Close the rear end of an exoskeleton actuator's barrel and pass its thrust on to a load cell. The barrel is a 30 mm tube with an M26 x 1 thread inside, 11 mm deep from its end. The cell has an M6 stud 8 mm long on the same axis, and bears on a face 14 mm in diameter that should lie 4 mm behind the tube's end. Inside, a piston comes to within 10 mm of that end. The thrust reaches 1.9 kN both ways, and with it comes the drive screw's torque about the same axis, 1.2 N m both ways. Ten a year, indoors.

A plain threaded plug does both jobs. Its nose goes 8 mm into the tube and stays 2 mm off the piston. The last 2 mm under the head are relieved to 24.4 mm, so the thread runs out freely and the head draws up square on the tube.

The head is 30 mm in diameter, like the tube, and 4 mm thick, which puts the cell's face where it belongs. An M6 thread runs right through all 12 mm, more than the stud's 8 mm, and is easier to tap than a blind hole. The M26 thread carries 1.9 kN over 6 mm of length, only about 8 MPa of shear, and the M6 thread carries it over the stud's 8 mm, about 25 MPa, so 6061-T6 turned from bar is enough. Both threads are drawn home with medium-strength threadlocker, for thrust and torque keep reversing and would work them loose.

CAD program (FreeCAD, mm):

```python
"""Tail plug."""

import FreeCAD as App
import Part
from FreeCAD import Vector

TUBE_D = 30
PLUG_THREAD = 26
PLUG_HEAD = 4
PLUG_NOSE = 8


def revolve_steps(outside, edge=0.4):
    """A turned body about z. Steps are (diameter, from z, to z); the edges at both ends get a lead-in."""
    points = [(d / 2, z) for d, *span in steps_in_order(outside) for z in span] if False else [(d / 2, z) for d, *span in outside for z in span]
    (r0, z0), (r1, z1) = points[0], points[-1]
    profile = [(0, z0), (r0 - edge, z0), (r0, z0 + edge), *points[1:-1], (r1, z1 - edge), (r1 - edge, z1), (0, z1), (0, z0)]
    face = Part.Face(Part.makePolygon([Vector(r, 0, z) for r, z in profile]))
    return face.revolve(Vector(0, 0, 0), Vector(0, 0, 1), 360)


PLUG_STEPS = [(PLUG_THREAD, -PLUG_NOSE, -2), (PLUG_THREAD - 1.6, -2, 0)]

plug = revolve_steps([*PLUG_STEPS, (TUBE_D, 0, PLUG_HEAD)])
plug = plug.cut(Part.makeCylinder(6 / 2, PLUG_HEAD + PLUG_NOSE, Vector(0, 0, -PLUG_NOSE)))

result = plug
Part.show(result)
```
